Closes the gear train on one side of a robot's wrist and carries its idler. Datum: bend axis (0, 0) on the fork's face, z outward.

- Fork's outline: radius 81 about (0, 0), 60 about (−144, 0), straight between.
- Reducer: 160 mm flange, flush with the fork's face and under the cover's rim; body 127 mm across to z = 30; its 55 mm input to z = 52.
- Gears, 75 mm across, z 35 to 47, at x = 0, −72 and −144.
- Bearing cartridge at x = −144: 86 mm across, heads to z = 9.
- Idler pin at x = −72: 12 mm, M6 thread, end at z = 55; the 18 mm spacer round it ends at z = 48.5; 444 N sideways.
- M6 screws: ten on a 144 mm circle, every 30° from 15°, without 165° and 195°, through the reducer's flange into the fork; four at 52 mm from (−144, 0), at 90°, 150°, 210°, 270°.
- Dowels, 6 mm, at (−110, ±56), 10 mm proud.
- Holds grease; coolant outside. 1,000 a year.

The height follows the reducer's input: it ends at z = 52, and 3 mm of air and a 7 mm roof make 62 mm. A closed, deep shell like this suits a sand casting on one core, and A356 keeps weight off the wrist.

The rim follows the fork and is 18 to 19 mm wide along its straights, 15 to 16.5 mm round its ends. Over the reducer the room is milled to 129 mm across from z = 0 to 33, in one set-up with the dowel holes: that leaves 1 mm round the body and 2 mm of wall to the screws' counterbores. A wall left as cast would have only 0.8 mm of air there, and a sand core can be off by 1 mm or more, so the cover might foul the reducer. The casting's wall has 3 mm of stock for the cut. Two screws, at (−51, ±51), would stand inside the gear room; bosses about 17 mm across round them keep it closed. The heads of the fourteen joint screws sink to z = 26, so 62 mm of height doesn't need 62 mm of grip.

The idler's boss hangs from the roof to z = 48.5, with a 12 mm seat, 7 mm deep, for the pin. Gear centres depend on that seat, so the two dowel holes are placed within 0.025 mm, and one is reamed to 6.03 mm. The other, at (−110, −56), is reamed to 6.1 mm, so that both dowels surely go in. With two holes of 6.03 mm the thickest would leave 0.018 mm of play, while the spacing can be off by 0.025 mm in the cover and as much in the fork; the wider hole makes that play 0.053 mm. It lets the idler shift by 0.04 mm at most toward either gear. Two M10 × 1 ports in the roof let grease in and air out.

CAD program (build123d, mm):

```python
"""B cover."""

import math
from functools import cache
from typing import NamedTuple
from build123d import *

X, Y, Z = Vector(1, 0, 0), Vector(0, 1, 0), Vector(0, 0, 1)
STANDING = (Align.CENTER, Align.CENTER, Align.MIN)


class Holes(NamedTuple):
    """Holes that go in from a plane. kind: clear, tap or ream. A spot face or counterbore rises from the plane by above.
    fine: a thread's pitch, if it isn't the coarse one; duct: how far the tap drill goes on; point: the angle of the drill's point, where it is drawn."""
    name: str
    plane: Plane
    points: list
    d: float
    depth: float
    kind: str = "clear"
    spot: float = 0
    above: float = 0
    fine: float = 0
    duct: float = 0
    point: float = 180


class Seat(NamedTuple):
    """A round machined seat: its floor is the plane, and it is cut from so far above. cored: the diameter that is open before;
    fit: the depth over which it locates another part, behind a lead-in; ramp: the width of a 30 degree lead-in, where an O-ring enters."""
    name: str
    plane: Plane
    d: float
    above: float
    cored: float = 0
    fit: float = 0
    ramp: float = 0


class Pad(NamedTuple):
    """A flat machined face; with a corner radius it is a pocket."""
    name: str
    plane: Plane
    length: float
    width: float
    above: float
    corner: float = 0


class Gland(NamedTuple):
    """The groove of an O-ring of this bore, in a machined face."""
    name: str
    plane: Plane
    bore: float


class Turned(NamedTuple):
    """Steps (diameter, up to z) outside and inside, from z = start. Grooves are (diameter, from z, width).
    ramps: for the z of an outer edge that a lip seal passes, the height of its 20 degree cone."""
    start: float
    outside: list
    inside: list = []
    grooves: list = []
    bore_grooves: list = []
    ramps: dict = {}


class StrainWave(NamedTuple):
    """A strain wave reducer. The flange's rear face is z = 0 and the output looks along +z."""
    od: float
    body: float
    depth: float
    out_z: float
    out_d: float
    bore: float
    flange_points: list
    out_points: list


def plane(origin, normal, x_dir=None):
    return Plane(origin, x_dir=x_dir or (Y if abs(normal.X) > 0.9 else X), z_dir=normal)


def polar(radius, angle, centre=(0, 0)):
    return (centre[0] + radius * math.cos(math.radians(angle)), centre[1] + radius * math.sin(math.radians(angle)))


def ring(pcd, count, start=0, centre=(0, 0)):
    return [polar(pcd / 2, start + 360 * k / count, centre) for k in range(count)]


def grease_port(at, duct, points=((0, 0),), **spot_face):
    """M10 x 1, for a taper plug DIN 906 or a nipple DIN 71412."""
    return Holes("grease port", at, points, 10, 13, "tap", fine=1, duct=duct, point=118, **spot_face)


PITCH = {3: 0.5, 4: 0.7, 5: 0.8, 6: 1, 8: 1.25, 10: 1.5, 12: 1.75, 16: 2, 20: 2.5}
CLEAR = {3: 3.4, 4: 4.5, 5: 5.5, 6: 6.6, 8: 9, 10: 11, 12: 13.5, 16: 17.5, 20: 22}
SLIP = 0.03
PRESS = 0.01
LEAD_IN = 0.5
STOCK = 3
HUB_L = 16
FACE = 12
CORD, CORD_GROOVE = 2.5, (3.3, 1.95)  # O-rings, and their grooves' width and depth
WAVE_40 = StrainWave(160, 127, 30, 30, 100, 56, ring(144, 12, 15), ring(84, 8))
CROSS_X = 144  # the wrist's cross shafts lie so far behind its centre
FORK_Y = 68  # half the fork's width
IDLER_PIN = Turned(-2.5, [(16, 0), (12 - PRESS, 20)])
IDLER_SPACER = Turned(10, [(18, 13.5)], [(12.1, 13.5)])  # the pin's screw clamps inner ring and spacer to the cover
B_SEATS, T_SEATS = (44, FORK_Y + WAVE_40.depth + 1), (36, 78)  # span of the bearings on each stem
FORK_R = 81
FORK_TAIL_R = 60
NECK_R = 44
RIM_POINTS = [p for p in WAVE_40.flange_points if p[0] > -60]
TAIL_POINTS = [polar(52, a, (-CROSS_X, 0)) for a in (90, 150, 210, 270)]
COVER_DOWEL_POINTS, COVER_DOWEL = [(-110, -56), (-110, 56)], (6, 20)  # tight in the fork, sliding in the covers; reamed in one set-up with the gears' centres
COVER_DOWEL_PLAY = 0.1  # in one of a cover's two dowel holes, as their spacing can be off
COVER_H = {"B": 62, "T": 40}
COVER_GRIP = {"B": 26, "T": 16}  # under the screws' heads
COVER_WALL, COVER_RIM, COVER_ROOM_R = 7, 18, 64.5  # the last is milled, round the reducer; the cover is bedded on liquid gasket
COVER_BOSS_R, BOSSED_POINTS = 10, [p for p in RIM_POINTS if p[0] < -40]  # round the two screws that stand inside the rim
GEAR_Y = {"B": B_SEATS[1] + HUB_L - FACE, "T": T_SEATS[1] + HUB_L - FACE}  # the spur trains' inner faces


def cover_cuts(axis):
    """What is machined on a wrist cover, which lies on z = 0: from inside, and from outside."""
    idler, pin_end, top = (-CROSS_X / 2, 0), GEAR_Y[axis] - FORK_Y + IDLER_PIN.outside[-1][1], COVER_H[axis]
    boss = plane((*idler, GEAR_Y[axis] - FORK_Y + IDLER_SPACER.outside[0][1]), -Z)
    return ([Pad("joint face", plane((-58, 0, 0), -Z), 304, 186, STOCK), Seat("idler boss", boss, 32, STOCK), Seat("idler pin seat", boss.offset(-7), 12, 7, fit=7),
             Holes("dowel hole", plane((0, 0, 0), -Z), COVER_DOWEL_POINTS[:1], COVER_DOWEL[0] + SLIP, 11, "ream"),
             Holes("wide dowel hole", plane((0, 0, 0), -Z), COVER_DOWEL_POINTS[1:], COVER_DOWEL[0] + COVER_DOWEL_PLAY, 11, "ream"),
             *[Seat("reducer room", plane((0, 0, WAVE_40.depth + 3), -Z), 2 * COVER_ROOM_R, WAVE_40.depth + 3, 2 * (COVER_ROOM_R - STOCK))] * (axis == "B")],
            [Holes("screw holes", plane((0, 0, COVER_GRIP[axis]), Z), RIM_POINTS + TAIL_POINTS, CLEAR[6], COVER_GRIP[axis], spot=11, above=top - COVER_GRIP[axis]),
             Holes("idler screw hole", plane((*idler, pin_end + 6), Z), [(0, 0)], CLEAR[6], 7, spot=18, above=3),
             grease_port(plane((0, 0, top), Z), 13, [(-108, 22), (26, -32)])])


def revolved(points, at=Plane.XY, radius=0, mode=Mode.ADD):
    """Revolves an outline of (radius, z) about the plane's normal; radius rounds its corners off the axis."""
    with BuildSketch(Plane(at.origin, x_dir=at.x_dir, z_dir=-at.y_dir)) as outline:
        Polygon(*points, align=None)
        if radius:
            fillet(outline.vertices().filter_by(lambda v: v.X > 0), radius)
    return revolve(outline.sketch, Axis(at.origin, at.z_dir), mode=mode)


def filled(points):
    """Closes an outline of (radius, z) along the axis."""
    return [(0, points[0][1]), *points] + [(0, points[-1][1])] * (points[-1][0] > 0)


def rod(d, start, end, at=Plane.XY, mode=Mode.ADD):
    with Locations(at.offset(min(start, end))):
        Cylinder(d / 2, abs(end - start), align=STANDING, mode=mode)


def machine(*cuts):
    """Takes seats, pads, glands and holes out of the piece that is being built."""
    for cut in cuts:
        if isinstance(cut, Seat) and cut.fit:
            r, mouth = cut.d / 2, cut.d / 2 + (cut.ramp or LEAD_IN)
            revolved(filled([(r, 0), (r, cut.fit - (cut.ramp * math.sqrt(3) or LEAD_IN)), (mouth, cut.fit), (mouth, cut.above + LEAD_IN)]), cut.plane, mode=Mode.SUBTRACT)
        elif isinstance(cut, Seat):
            rod(cut.d, 0, cut.above, cut.plane, Mode.SUBTRACT)
        elif isinstance(cut, Gland):
            cord_groove(cut.bore, 0, -1, cut.plane)
        elif isinstance(cut, Pad):
            with BuildSketch(cut.plane) as face:
                RectangleRounded(cut.length, cut.width, cut.corner) if cut.corner else Rectangle(cut.length, cut.width)
            extrude(face.sketch, cut.above, mode=Mode.SUBTRACT)
        else:
            steps = [(cut.spot / 2, cut.above), (cut.spot / 2, 0)] * bool(cut.spot) + [(cut.d / 2, 0), (cut.d / 2, -cut.depth)]
            if cut.kind != "clear":
                core, beyond = drilled(cut)
                steps += [(core / 2, -cut.depth)] * (beyond > cut.depth) + [(core / 2, -beyond), (0, -beyond - point_length(core, cut.point))]
            with BuildPart(mode=Mode.PRIVATE) as hole:
                revolved(filled(steps))
            with Locations(*[cut.plane.location * Pos(*p) for p in cut.points]):
                add(hole.part, mode=Mode.SUBTRACT)


def point_length(d, angle=140):
    return d / 2 * math.tan(math.radians(90 - angle / 2))


def drilled(holes):
    """Diameter and depth of the drill that goes ahead of a tap or reamer."""
    if holes.kind == "tap":
        pitch = holes.fine or PITCH[holes.d]
        return round(holes.d - pitch + 0.01, 1), max(holes.depth + 2 * pitch, holes.duct)
    if holes.kind == "ream":
        return round(holes.d - (0.2 if holes.d < 13 else 0.5), 1), holes.depth + 2 * (holes.point == 180)
    return holes.d, holes.depth


def cord_groove(bore, z, way, at=Plane.XY):
    """The groove of an O-ring in a face at z, sunk that way."""
    r, (width, depth) = (bore + CORD) / 2, CORD_GROOVE
    revolved([(r - width / 2, z), (r + width / 2, z), (r + width / 2, z + way * depth), (r - width / 2, z + way * depth)], at, mode=Mode.SUBTRACT)


def cheek_outline(at, big=FORK_R, small=FORK_TAIL_R):
    """A wrist cheek: a round end on the bend axis, a smaller one on the cross shaft, and straight flanks."""
    angle = 90 + math.degrees(math.asin((big - small) / CROSS_X))
    with BuildSketch(at) as outline:
        with BuildLine():
            nose = ThreePointArc(polar(big, -angle), (big, 0), polar(big, angle))
            tail = ThreePointArc(polar(small, angle, (-CROSS_X, 0)), (-CROSS_X - small, 0), polar(small, -angle, (-CROSS_X, 0)))
            Line(nose @ 1, tail @ 0)
            Line(tail @ 1, nose @ 0)
        make_face()
    return outline.sketch


@cache
def cover_skin(axis):
    with BuildPart() as skin:
        extrude(cheek_outline(Plane.XY.offset(-STOCK)), COVER_H[axis] + STOCK, taper=1.2)
        fillet(skin.edges().group_by(Axis.Z)[-1], 13)
    return skin.part


@cache
def cover_room(axis):
    roof = COVER_H[axis] - COVER_WALL
    with BuildPart() as room:
        extrude(cheek_outline(Plane.XY.offset(-STOCK), COVER_ROOM_R - STOCK, FORK_TAIL_R - COVER_RIM), roof + STOCK, taper=1.2)
        for p in BOSSED_POINTS:
            revolved(filled([(COVER_BOSS_R - 1.5, -STOCK), (COVER_BOSS_R, roof + 1)]), plane((*p, 0), Z), mode=Mode.SUBTRACT)
        revolved(filled([(NECK_R + 1, -STOCK), (NECK_R + 0.5, 10), (NECK_R - 6, 16)]), plane((-CROSS_X, 0, 0), Z))
        revolved(filled([(12, GEAR_Y[axis] - FORK_Y + IDLER_SPACER.outside[0][1] - STOCK), (15, roof + 1)]), plane((-CROSS_X / 2, 0, 0), Z), mode=Mode.SUBTRACT)
    return room.part


axis = "B"

inside, outside = cover_cuts(axis)
with BuildPart() as cover:
    add(cover_skin(axis))
    add(cover_room(axis), mode=Mode.SUBTRACT)
    machine(*inside, *outside)

result = cover.part
```
